A small hand-turned toy stands on a box whose bottom must be closed and must anchor the post that carries a moving figure. Datum: centre of the box, X to the right, Y to the rear.

- The front and rear walls are 2.5 mm thick, with inner faces 47 mm apart and outer faces 52 mm apart. Each has two openings at X ±40.75, 2.5 mm high, with ends that bow inward: 6.3 mm apart at mid-height, 7 mm at top and bottom.
- The side walls' inner faces are 95 mm apart.
- The post's foot is a tongue 7 mm long in Y and 2.5 mm thick, centred at X 0, Y 4.5. A 2 mm screw with a 4.5 mm washer head is driven into it from below.
- The underside is 5 mm above the table.
- Pull on the post: up to 14 N upward.
- No opening may admit a 5 mm rod.
- Children build it without glue, indoors.
- 20,000 a year, at low cost.

The piece closes a box, ties two walls together and holds a post, all in one plane. A flat plate of 2.5 mm plywood, laser-cut, does that without tooling.

The plate fills the 95 by 47 space between the walls. Four tabs, 6.5 long, reach out to 52, flush with the outer faces. Their corners have 0.4 radii so that they find the openings.

The post's mortise has ends that bow inward. At the crests it is 6.8 long, so the 7 mm tongue crushes 0.1 at each end and holds without glue. At the corners it opens to 7.5, which keeps the pressing force low.

The press fit only steadies the post. The 14 N pull goes through the screw, whose head overlaps the 2.5 wide mortise by 1 on each side and bears on the plate. There are no other openings.

The model, in build123d:

```python
"""Floor."""

from build123d import *

NOMINAL_PLY = 2.5  # model maker's basswood plywood
PLY_OVER = 0  # set to each batch as measured, -0.15 to 0.15
PLY = NOMINAL_PLY + PLY_OVER
TAB_GRIP = 0.2  # the tab crushes the crest of each bowed mortise end by half of this
MORTISE_BOW = 0.35
TAB_LEAD = 0.4  # radius that leads a tab into its mortise
BOX_WIDTH = 100
BOX_DEPTH = 52
INNER_WIDTH = BOX_WIDTH - 2 * PLY
INNER_DEPTH = BOX_DEPTH - 2 * PLY
FLOOR_TAB = 6.5
FLOOR_TAB_PITCH = 81.5
POST_Y = 4.5
POST_TAB = 7


def mortise(tab):
    """The opening for a tab that lies along x. Its ends bow inward, and the tab crushes them."""
    tight = (tab - TAB_GRIP) / 2
    wide = tight + MORTISE_BOW
    with BuildSketch(mode=Mode.PRIVATE) as opening:
        with BuildLine():
            for end in (1, -1):
                ThreePointArc((end * wide, -PLY / 2), (end * tight, 0), (end * wide, PLY / 2))
                Line((-wide, end * PLY / 2), (wide, end * PLY / 2))
        make_face()
    return opening.sketch


with BuildPart() as floor:
    with BuildSketch():
        Rectangle(INNER_WIDTH, INNER_DEPTH)
        with GridLocations(FLOOR_TAB_PITCH, 0, 2, 1):
            RectangleRounded(FLOOR_TAB, BOX_DEPTH, TAB_LEAD)
        with Locations((0, POST_Y)):  # takes the post's foot
            add(mortise(POST_TAB), rotation=90, mode=Mode.SUBTRACT)
    extrude(amount=PLY)

result = floor.part
```
